This plate joins a cantilever arm, in front, to four guide blocks behind, under 2.6 kN m of bending. From its middle (x right, z up, mm), the blocks, 97 long upright, stand at x ±105, z ±87.5, with M10 threads 72 apart in x and 52 in z. The arm's M12 screws come at z −102.5 (x ±22, ±96) and 77.5 (x ±52, ±96), its 8 mm dowels at x ±96, z −12.5. Behind stand a drive foot 20 thick at x 195 (M10 at z −76.5, −34.5, 7.5, 49.5; dowels at −55.5, 28.5) and M10 bars at x −40 (z −122.5, −82.5, −42.5) and x 40 (z −122.5, −87.5). M6 screws hold a cable bracket (x −186; z −27.5, 12.5), an earth lead (−186, −70) and, from below, a bellows bar (x ±100). Forty yearly.

Guide blocks bind if their seat is warped, so the plate is plasma-cut from 20 mm S235 and ground on both sides to 19.4 mm. It is then drilled, reamed and tapped, and painted with its seats masked.

The neighbours set the outline. The blocks end 136 mm above and below the middle, and the drive's foot ends at x 205, so the plate is 410 × 275 mm.

The arm lies over most of the block screws. Their heads sink into counterbores 11 mm deep, which leave 8.4 mm under each head. The two bars' screws are countersunk for the same reason.

M12 threads run right through, 1.6 diameters. The arm's screw rows are 180 mm apart, so the moment pulls with at most 2600 / 0.18 = 14.4 kN. Each row lies within 16 mm of a row of block screws in height, so little of that bends the plate. Dowel holes are reamed tight, as the plate keeps the dowels.

The part in CadQuery (millimetres):

```python
"""Lift plate."""

import cadquery as cq

PITCH = {4: 0.7, 5: 0.8, 6: 1, 8: 1.25, 10: 1.5, 12: 1.75, 16: 2}
CLEAR = {4: 4.5, 5: 5.5, 6: 6.6, 8: 9, 10: 11, 12: 13.5, 16: 17.5}
SUNK_HEAD = 2.24
COUNTERBORE = {6: (11, 6.5), 10: (18, 11)}  # DIN 974: diameter, depth
DOWEL_D = 8
DOWEL_GRIP = DOWEL_D - 0.02  # reamed P7 in the plate that keeps the dowel, H7 in the piece that it locates
GRIND = 0.3


def row(pitch, count):
    return [(k - (count - 1) / 2) * pitch for k in range(count)]


def grid(xs, ys):
    return [(x, y) for x in xs for y in ys]


def both(size):
    return (-size, size)


BIG_TAPS = grid(both(26), both(36))
PLATE_T = 20
GROUND_T = PLATE_T - 2 * GRIND  # the plates on guide blocks are ground on both sides
POST_X = 105
BOOT_SCREW_XS = both(100)
LIFT_HALF, LIFT_H, LIFT_Z = 205, 275, 1727.5
Z_BLOCKS = grid(both(POST_X), both(87.5))
Z_BLOCK_SCREWS = [(x + v, z + u) for x, z in Z_BLOCKS for u, v in BIG_TAPS]
STRIKER_X = 40
STRIKER_Z = 1660
STRIKER_SCREW_ZS = (-55, -15, 25)
CAM_Z = 1615
CAM_SCREW_ZS = (-10, 25)
STRIKER_SCREWS = [(-STRIKER_X, STRIKER_Z - LIFT_Z + z) for z in STRIKER_SCREW_ZS] + [(STRIKER_X, CAM_Z - LIFT_Z + z) for z in CAM_SCREW_ZS]
LIFT_EARTH = (-186, -70)
Z_DRIVE_Z = 1714
GEARBOX_SCREW_ZS = row(42, 4)
GEARBOX_DOWEL_ZS = both(42)
ROOT_Z = 1600
ROOT_LOW, ROOT_HIGH = grid((-96, -22, 22, 96), [25]), grid((-96, -52, 52, 96), [205])  # the upper screws stand clear of a drive that is mounted on the arm
ROOT_SCREWS = ROOT_LOW + ROOT_HIGH
ROOT_DOWELS = grid(both(96), [115])
Z_CHAIN_Z = 2375
Z_CHAIN_DRIVEN = 690
Z_BRACKET_H = 70
Z_BRACKET_SCREWS = grid([-186], both(20))
Z_BRACKET_Z = Z_CHAIN_Z - Z_CHAIN_DRIVEN + Z_BRACKET_H / 2


def shifted(points, dx, dy):
    return [(x + dx, y + dy) for x, y in points]


def tapped_hole(d, depth):
    """Blind tapped holes: the drill goes three pitches deeper and leaves its point."""
    core, floor = (d - PITCH[d]) / 2, depth + 3 * PITCH[d]
    return (
        cq.Workplane("XY")
        .polyline([(0, 0), (d / 2, 0), (d / 2, depth), (core, depth), (core, floor), (0, floor + 0.6 * core)])
        .close()
        .revolve(360, (0, 0, 0), (0, 1, 0))
    )


def make_lift_plate():
    """On four size 30 flanged blocks: M10 at 72 x 52.
    Drawn lying on its back: y here is the machine's upright z, and the front, where the arm sits, is on top."""
    root_y = ROOT_Z - LIFT_Z
    gearbox_x, gearbox_y = LIFT_HALF - PLATE_T / 2, Z_DRIVE_Z - LIFT_Z
    plate = (
        cq.Workplane("XY")
        .box(2 * LIFT_HALF, LIFT_H, GROUND_T, centered=(True, True, False))
        .faces(">Z")
        .workplane(origin=(0, 0, GROUND_T))
        .pushPoints(Z_BLOCK_SCREWS)
        .cboreHole(CLEAR[10], *COUNTERBORE[10])
        .pushPoints(STRIKER_SCREWS)
        .cskHole(CLEAR[10], SUNK_HEAD * 10, 90)
        .pushPoints(shifted(ROOT_SCREWS, 0, root_y))
        .hole(12)
        .pushPoints(shifted(ROOT_DOWELS, 0, root_y))
        .hole(DOWEL_GRIP)
        .pushPoints(shifted(grid([0], GEARBOX_SCREW_ZS), gearbox_x, gearbox_y))
        .hole(CLEAR[10])
        .pushPoints(shifted(grid([0], GEARBOX_DOWEL_ZS), gearbox_x, gearbox_y))
        .hole(DOWEL_GRIP)
        .pushPoints(shifted(Z_BRACKET_SCREWS, 0, Z_BRACKET_Z - LIFT_Z) + [LIFT_EARTH])
        .hole(6)
    )
    boot_tap = tapped_hole(6, 12)  # for the bellows' hitch
    for x in BOOT_SCREW_XS:
        plate = plate.cut(boot_tap.translate((x, -LIFT_H / 2, GROUND_T / 2)))
    return plate


result = make_lift_plate()
```
